Status LEDs sit on a circuit board deep inside a servo's housing, and their colour must be seen from outside.
- The housing's wall is 1 mm thick there and has a 2.6 mm round hole.
- The board's surface is 10.5 mm from the wall's outer face, square to the hole's axis.
- Inside, a radius of 2 mm round that axis is free. A connector begins 9.1 mm from the outer face.
- The part goes in from inside before the housing is closed, and must not be pushed out or stand proud.
- It carries no load. Red, green and blue must all pass.
- Quantity: 20,000 a year.

The light has to cross about 10 mm, so this is a short light guide: a clear polycarbonate rod, injection-moulded.

The nose is 2.5 mm across and 1 mm long. It fills the hole flush with the outer face and leaves 0.05 mm all round for glue. Its tip has a 0.3 mm chamfer to find the hole. Behind it the body steps up to 3.4 mm; that shoulder rests on the inside of the wall, so the window can't be pulled out, and it sets the depth without a gauge.

The rod is 8.6 mm long overall. It ends 1.9 mm from the board, which leaves room for the LEDs, and 0.5 mm short of the connector's level. The body narrows by 0.6° a side toward the board so that it leaves the mould.

The model, in build123d:

```python
"""LED window."""

import math
from build123d import *

DRAFT = 0.6
LEAD_IN = 0.3
HUMP_WALL = 1
WINDOW_D = 2.6
WINDOW_BODY_D = 3.4
WINDOW_L = 8.6
GLUE_GAP = 0.05


def pegs(places, d, z0, z1, draft=DRAFT, lead_in=0.0, tip=0.0):
    """Round posts or cored holes, d across at z0 and narrowing toward z1; lead_in flares the start, tip chamfers the end."""
    way = math.copysign(1, z1 - z0)
    r0, r1 = d / 2, d / 2 - abs(z1 - z0) * math.tan(math.radians(draft))
    start = [(r0 + lead_in, z0), (r0, z0 + way * lead_in)] if lead_in else [(r0, z0)]
    end = [(r1, z1 - way * tip), (r1 - tip, z1)] if tip else [(r1, z1)]
    peg = Solid.revolve(section([(0, z0), *start, *end, (0, z1)]), 360, Axis.Z)
    return [peg.translate((x, y, 0)) for x, y in places]


def section(points):
    """A face in the XZ plane through (radius, z) points."""
    return Face(Wire.make_polygon([(r, 0, z) for r, z in points]))


with BuildPart() as window:
    add(pegs([(0, 0)], WINDOW_BODY_D, HUMP_WALL, WINDOW_L))
    add(pegs([(0, 0)], WINDOW_D - 2 * GLUE_GAP, HUMP_WALL, 0, draft=0, tip=LEAD_IN))

result = window.part
```
